The outer arm of a folding spraying drone joins its hinge to its motor mount, and leads in a 13 mm conduit run inside. From the arm's inner end, a hinge socket of 30.2 mm bore covers the first 36 mm, with a 3.2 mm rivet from above at 20 mm. The mount's socket, also 30.2 mm, covers 199 to 245 mm and ends in a shoulder; an upright M4 bolt crosses it at 211 mm. The conduit ends at 185 mm, and the leads go on without it. The motor's axis is at 317 mm, where the rotor lifts with up to 140 N. Plan for 1,200 a year, in pesticide mist.

The worst bare section is at the mouth of the hinge socket, 281 mm from the motor: 140 N gives 39 N m there. A drawn 6061-T6 tube of 30 × 1 mm has a section modulus of 639 mm³, so it sees 62 MPa, about a quarter of yield. The motor rises about 1.5 mm from the tube's bending. Strength doesn't call for a thicker wall.

It is stock tube, sawn to 245 mm, drilled in a jig and anodised against the spray. The rivet's 3.3 mm hole goes through the top wall only. The bolt's 4.2 mm hole goes through both walls, in the same plane, and fits closely because that bolt sets the motor upright. The 28 mm bore leaves room for the conduit, and for leads to pass beside the bolt.

The part in build123d (millimetres):

```python
"""Arm tube, along z from its inner end at z = 0; the wall that is on top in the drone faces -X here."""

from build123d import *

DOWN = (Align.CENTER, Align.CENTER, Align.MAX)
CLOSE = {3: 3.2, 4: 4.2}  # holes for bolts that locate
MOTOR_R = 650
FOLD_R = 318
ARM_D = 30
ARM_WALL = 1
FOLD_BLOCK = 15
RIVET_AT = 35
RIVET_HOLE = 3.3
MOUNT_NECK = -70
CROSS_BOLT_X = -106
TUBE_SEAT = MOUNT_NECK - 2
OUTER_L = MOTOR_R + TUBE_SEAT - FOLD_R - FOLD_BLOCK


def toward(point, direction):
    """A place at the point, with its z along the direction."""
    return Location(Plane(point, z_dir=direction))


def bore(d, depth, lead_in=0.0):
    """A flat-bottomed hole down from each current location."""
    Cylinder(d / 2, depth, align=DOWN, mode=Mode.SUBTRACT)
    if lead_in:
        Cone(d / 2, d / 2 + lead_in, lead_in, align=DOWN, mode=Mode.SUBTRACT)


OUTER_HOLES = [(RIVET_AT - FOLD_BLOCK, RIVET_HOLE, (-1, 0, 0), 3), (OUTER_L + CROSS_BOLT_X - TUBE_SEAT, CLOSE[4], (-1, 0, 0), ARM_D)]
d = ARM_D
wall = ARM_WALL
length = OUTER_L
holes = OUTER_HOLES

with BuildPart() as part:
    with BuildSketch():
        Circle(d / 2)
        Circle(d / 2 - wall, mode=Mode.SUBTRACT)
    extrude(amount=length)
    for z, hole, way, depth in holes:
        with Locations(toward(Vector(0, 0, z) + Vector(way) * (d / 2), way)):
            bore(hole, depth)

result = part.part
```
